This inner housing of an SC fibre plug holds a sprung ferrule carrier and passes the cord's pull to the adapter. From its nose: the adapter's sleeve holder needs a 4.8 mm bore, 5.4 mm deep; two adapter hooks catch at 5.7 mm, on faces 7.2 mm across. The carrier (flange 4.6 mm across and 2 mm long, two opposite slots 1.0 mm wide cut in to 1.8 mm radius) rests at 6.2 mm, slides back 2 mm and must not turn. A 4.8 mm metal body follows from 10.2 mm, with side lugs 5.9 mm across and 2.6 mm wide, whose rear faces lie at 14.4 mm; its collar starts at 16.2 mm. Outside slides a grip with a 6.4 x 5.6 mm passage, narrowed to 6.7 mm across its side channels, and side windows 3.4 mm wide that push forward at 10.3 mm; the passage's corners are chamfered 0.9 mm above, on the side of the grip's key, and 0.4 mm below. The load is 44 N plus a 9 N spring, in damp air; 400,000 a year.

The housing is 6.2 x 5.4 x 16 mm, which leaves 0.2 mm of play in the grip. Round the 4.8 mm nose bore that leaves a wall of only 0.3 mm, 0.25 mm at the drafted mouth, so it is injection moulded in PA6, which flows into thin walls. Swollen by 1.5% it is 6.29 mm wide and still slides.

A web with a 3 mm hole seats the carrier at 6.2 mm. Two teeth 0.8 mm wide run in its slots to 9.8 mm, so they stay engaged over the whole travel.

Slots 2.9 mm wide in top and bottom leave two side arms, which spring over the lugs until these drop into windows. The lugs bear on about 2.5 mm²: 53 N / 2.5 mm² = 21 MPa.

Ridges 3 mm wide take the hooks. Ramped barbs, 7.4 mm across, snap through the grip and take its push. Corner chamfers of 0.9 mm above and 0.4 mm below let the grip fit one way only.

The model, in CadQuery:

```python
"""SC frame."""

from math import radians, tan
import cadquery as cq

DRAFT = 0.5
TAPER = 2 * tan(radians(DRAFT))  # what a drafted bore gains in diameter a millimetre
PLAY = 0.2  # between mouldings that slide, and the over-travel of a snap
SC_NOSE_D, SC_NOSE_L = 4.8, 5.4
SC_RIDGE, SC_CATCH, SC_RIDGE_W = 4.8, 5.7, 7.2  # the adapter's hooks drop behind the ridges
GRIP_W = 8.95
SC_FRAME_W, SC_FRAME_H, SC_FRAME_L = 6.2, 5.4, 16
SC_CORNERS = (0.9, 0.4)  # key side and far side: the grip fits one way only
GRIP_FORWARD = 0.5
WINDOW_W = 3.4
WINDOW_TO = 9.8
SC_SEAT, SC_SEAT_D, SC_FLOAT, SC_SPLIT = 6.2, 3, 2, 6.8
SC_BARB_W = 7.4
HUB_FLANGE_L = 2
HUB_SLOT_W = 1.0
HUB_SLOT_R = 2.3
SC_BODY_FROM = SC_SEAT + HUB_FLANGE_L + SC_FLOAT
SC_BODY_D = 4.8
LUG_FROM = 12.8
LUG_TO = 14.4
LUG_ROOM = 2.9


def solid(contour):
    """Revolves a contour that is closed along the axis."""
    profile = [(0, contour[0][1]), *contour, (0, contour[-1][1])]
    return (
        cq.Workplane("XZ")
        .polyline([(d / 2, z) for d, z in profile])
        .close()
        .revolve(360, (0, 0, 0), (0, 1, 0))
    )


def both_sides(corners, width):
    """A prism of corners (x, z), width across y, on the +x and the -x side."""
    prism = cq.Workplane("XZ").polyline(corners).close().extrude(width / 2, both=True)
    return prism.union(prism.mirror("YZ"))


def windows(width, start, end):
    """Cuts through both side walls, with round corners."""
    return (
        cq.Workplane("XY", origin=(0, 0, (start + end) / 2))
        .box(2 * GRIP_W, width, end - start)
        .edges("|X")
        .fillet(PLAY)
    )


def keys(width, length):
    """The teeth that run in the hub's two slots."""
    return (
        cq.Workplane("XY", origin=(0, 0, SC_SEAT))
        .pushPoints([(HUB_SLOT_R + 0.5, 0), (-HUB_SLOT_R - 0.5, 0)])
        .slot2D(1 + width, width)
        .extrude(length)
    )


def sc_frame_cores():
    """The rooms in front of and behind the hub's seat."""
    front = solid([(SC_NOSE_D + SC_NOSE_L * TAPER, 0), (SC_NOSE_D, SC_NOSE_L), (SC_SEAT_D, SC_NOSE_L), (SC_SEAT_D, SC_SEAT)])
    rear = solid([(SC_BODY_D, SC_SEAT), (SC_BODY_D + (SC_FRAME_L - SC_SEAT) * TAPER, SC_FRAME_L)])
    rear = rear.cut(keys(HUB_SLOT_W - PLAY, SC_BODY_FROM - SC_SEAT - 2 * PLAY))
    # slots that leave two spring arms
    slots = (
        cq.Workplane("XZ", origin=(0, 0, SC_FRAME_L))
        .slot2D(2 * (SC_FRAME_L - SC_SPLIT), LUG_ROOM, 90)
        .extrude(SC_FRAME_H / 2, both=True)
    )
    return front, rear, slots


side, ridge, barb = SC_FRAME_W / 2, SC_RIDGE_W / 2, GRIP_FORWARD + WINDOW_TO
frame = (
    cq.Workplane("XY")
    .rect(SC_FRAME_W, SC_FRAME_H)
    .extrude(SC_FRAME_L)
    .edges("|Z and >Y")
    .chamfer(SC_CORNERS[0])
    .edges("|Z and <Y")
    .chamfer(SC_CORNERS[1])
)
frame = frame.union(
    both_sides([(side, SC_RIDGE), (ridge, SC_RIDGE), (ridge, SC_CATCH), (side, SC_CATCH)], WINDOW_W - 2 * PLAY)
)
frame = frame.union(
    both_sides([(side, barb - 1.4), (SC_BARB_W / 2, barb - 0.3), (SC_BARB_W / 2, barb), (side, barb)], WINDOW_W - 2 * PLAY)
)  # barbs that keep the grip on
for core in sc_frame_cores():
    frame = frame.cut(core)
frame = frame.cut(windows(LUG_ROOM, LUG_FROM - PLAY, LUG_TO))  # for the rear body's lugs

result = frame
```
